Cover the waist motor on top of a welding robot's turret. Expect spatter, dust and the odd knock from a crane hook.

Origin: the motor's axis at the turret's machined seat; x forward, y left, z up. The motor is 80 mm square and ends at z = 70. The opening to be covered runs from x = -76 to 49 and y = -48 to 77. Three M5 threads stand in the seat at (47, 76), (-76, 76) and (-77, -43).

A bridge with two lifting eyes stands in front from x = 70, and the upper arm passes at y = -68, with the screw heads of its cover at y = -64. When the arm lies back, the elbow's barrel comes down across the full width: radius 79 mm, or 83 mm over the screw heads of its hatch, about a level axis at x = -152, z = 148. Keep 30 mm from it.

The hood comes off for motor service. Make it for 300 robots a year.

The elbow's barrel gives the hood its slope. A square box 100 mm high would put its rear top edge 75 mm from the barrel's axis, inside the 79 mm radius. From 18 mm behind the motor's axis the roof therefore falls at 40° to the rear, which leaves about 44 mm, and 40 mm at the hatch's screw heads.

The hood covers 159 x 149 mm, and its flat part clears the motor by about 25 mm. It is sand cast in A356, 4.5 mm thick. That shrugs off spatter and knocks, and at 300 a year a pattern is cheaper than a mould for a plastic hood this size. It has 1.5° of draft, 26 mm corners and 10 mm roof edges, and is cast rim up on a core.

Only the rim is faced. The three screws stand in 10 mm wells drilled from above and clamp 20 mm of metal, so the hood lifts straight off. The foundry chills these thick bosses.

CAD program (build123d, mm):

```python
"""Turret hood. The origin is the waist's axis at the underside of the robot's base, so the brief's origin lies at (-87.75, 0, 262)."""

import math
from functools import cache
from typing import NamedTuple
from build123d import *

STOCK, DRAFT, LEAD_IN = 3, 1.5, 0.5  # machining stock and draft of the castings; chamfer at seats and spigots
CORE_PRINT = 20
CLEAR = {3: 3.4, 4: 4.5, 5: 5.5, 6: 6.6, 8: 9, 10: 11, 12: 13.5, 16: 18}
COUNTERBORE = {3: 6.5, 4: 8, 5: 10, 6: 11, 8: 14, 10: 17.5, 16: 34}
DRILL_POINT = 140
HOOD_Z, HOOD_TOP, HOOD_WALL, HOOD_GRIP, HOOD_CORNER, HOOD_EDGE = 262, 362, 4.5, 20, 26, 10
HOOD = [(-182, 0), (-180, -58), (-25, -58), (-23, 0), (-26, 91), (-179, 91)]
HOOD_RIDGE, HOOD_SLOPE = -106, 40
HOOD_SCREWS = [(-41, 76), (-164, 76), (-165, -43)]


def top(z=0):
    return Plane((0, 0, z), (1, 0, 0), (0, 0, 1))


def under(z=0):
    return Plane((0, 0, z), (1, 0, 0), (0, 0, -1))


def spots(plane, points):
    """Points are (x, y), (x, z) or (y, z), from whichever side the plane is seen."""
    way = math.copysign(1, sum(plane.y_dir))
    return [(u, way * v) for u, v in points]


def centred(plane, point):
    return Plane(plane.from_local_coords(spots(plane, [point])[0]), plane.x_dir, plane.z_dir)


def span(us, vs, grow=0):
    return [(us[0] - grow, vs[0] - grow), (us[1] + grow, vs[0] - grow), (us[1] + grow, vs[1] + grow), (us[0] - grow, vs[1] + grow)]


def outline(plane, corners, radius=0):
    points = spots(plane, corners)
    if sum(a[0] * b[1] - a[1] * b[0] for a, b in zip(points, points[1:] + points[:1])) < 0:
        points.reverse()
    with BuildSketch(plane) as sketch:
        Polygon(*points, align=None)
        if radius:
            fillet(sketch.vertices(), radius)
    return sketch.sketch


def pad(plane, corners, height, radius=0, draft=0, mode=Mode.ADD):
    extrude(outline(plane, corners, radius), height, dir=plane.z_dir, taper=draft, mode=mode)


def broken(profile):
    """A profile of (diameter, height) or (diameter, height, chamfer), with its chamfers drawn out."""
    points = []
    for before, (d, z, *size), after in zip(profile[-1:] + profile[:-1], profile, profile[1:] + profile[:1]):
        for other in (before, after) if size else ():
            share = size[0] / math.hypot((other[0] - d) / 2, other[1] - z)
            points.append((d + (other[0] - d) * share, z + (other[1] - z) * share))
        points += [] if size else [(d, z)]
    return points


def turned(profile, plane=Plane.XY, at=(0, 0), mode=Mode.ADD):
    """Revolves a closed profile about the plane's normal."""
    plane = centred(plane, at)
    with BuildSketch(Plane(plane.origin, plane.x_dir, -plane.y_dir)) as sketch:
        Polygon(*[(d / 2, z) for d, z in broken(profile)], align=None)
    revolve(sketch.sketch, Axis(plane.origin, plane.z_dir), mode=mode)


class Seat(NamedTuple):
    """A milled face or pocket: all that stands on the plane within the outline is cut away."""
    name: str
    plane: Plane
    corners: list
    height: float = STOCK + 1
    radius: float = 0
    fit: bool = False  # its flanks are finished to size


class Bore(NamedTuple):
    """A round seat below the plane."""
    name: str
    plane: Plane
    d: float
    depth: float
    at: tuple = (0, 0)
    fit: bool = False  # H7, with a lead-in
    island: float = 0  # the diameter that is left standing in its middle


class Holes(NamedTuple):
    """Drilled holes below the plane, with a thread or a counterbore (diameter, height above the plane)."""
    name: str
    plane: Plane
    at: list
    d: float
    depth: float
    thread: tuple = ()  # size, pitch, length
    counterbore: tuple = ()
    reamed: bool = False
    countersink: float = 0


def deep_cleared(name, plane, at, size, grip, sunk, seat_d=0):
    """Clearance holes for screws whose heads bear on the plane, drilled from the far side: at the foot of a deep well, or where the piece lies on that side."""
    far = Plane(plane.origin - plane.z_dir * grip, plane.x_dir, -plane.z_dir)
    return [Holes(name, far, at, CLEAR[size], grip + 0.5), Holes(name, plane, at, CLEAR[size], 0, counterbore=(seat_d or COUNTERBORE[size], sunk))]


def point_length(d):
    return d / 2 / math.tan(math.radians(DRILL_POINT / 2))


def machine(features):
    """Cuts the features from the piece that is being built."""
    for f in features:
        if isinstance(f, Seat):
            pad(f.plane, f.corners, f.height, f.radius, mode=Mode.SUBTRACT)
        elif isinstance(f, Bore):
            mouth = [(f.d, -LEAD_IN), (f.d + 2 * LEAD_IN, 0)] if f.fit else [(f.d, 0)]
            turned([(f.island, -f.depth), (f.d, -f.depth), *mouth, (f.island, 0)], f.plane, f.at, Mode.SUBTRACT)
        else:
            profile = [(0, -f.depth - point_length(f.d)), (f.d, -f.depth)]
            profile += [(f.d, -f.thread[2]), (f.thread[0], -f.thread[2]), (f.thread[0], 0)] if f.thread else [(f.d, (f.d - f.countersink) / 2), (f.countersink, 0)] if f.countersink else [(f.d, 0)]
            profile += [(f.counterbore[0], 0), f.counterbore, (0, f.counterbore[1])] if f.counterbore else [(0, 0)]
            with BuildPart(mode=Mode.PRIVATE) as hole:
                turned(profile)
            add([centred(f.plane, p).location * hole.part for p in f.at], mode=Mode.SUBTRACT)


def finished(blank, features, *cores):
    """A casting or blank, less its cores, machined."""
    with BuildPart() as piece:
        add(blank)
        for core in cores:
            add(core, mode=Mode.SUBTRACT)
        machine(features)
    return piece.part


@cache
def hood_form(wall=0):
    """The hood's outside, or its core."""
    slope = Plane(Pos(HOOD_RIDGE, 0, HOOD_TOP) * Rot(0, -HOOD_SLOPE, 0))
    corners = [(x - math.copysign(wall, x - HOOD_RIDGE), y and y - math.copysign(wall, y)) for x, y in HOOD]
    with BuildPart() as form:
        pad(top(HOOD_Z - STOCK), corners, HOOD_TOP - wall - HOOD_Z + STOCK, HOOD_CORNER - wall, DRAFT)
        split(bisect_by=slope.offset(-wall), keep=Keep.BOTTOM)
        fillet(form.edges().group_by(Axis.Z)[-1].sort_by(Axis.X)[0], HOOD_CORNER - wall)
        roof = form.faces().filter_by(lambda f: f.normal_at().Z > 0.5).edges()
        fillet([e for e in roof if roof.count(e) == 1], HOOD_EDGE - wall)
        if wall:
            pad(under(HOOD_Z - STOCK), corners, CORE_PRINT, HOOD_CORNER - wall, 2 * DRAFT)
            for x, y in HOOD_SCREWS:
                turned([(0, -30), (33, -30), (30, -STOCK), (35, 110), (0, 110)], top(HOOD_Z), (x + math.copysign(5, x - HOOD_RIDGE), y + math.copysign(5, y)), Mode.SUBTRACT)
    return form.part


HOOD_CUTS = [Seat("rim", under(HOOD_Z), span((HOOD[0][0], HOOD[3][0]), (HOOD[1][1], HOOD[4][1]), 4)), *deep_cleared("screws", top(HOOD_Z + HOOD_GRIP), HOOD_SCREWS, 5, HOOD_GRIP, 82)]

result = finished(hood_form(), HOOD_CUTS, hood_form(HOOD_WALL))
```
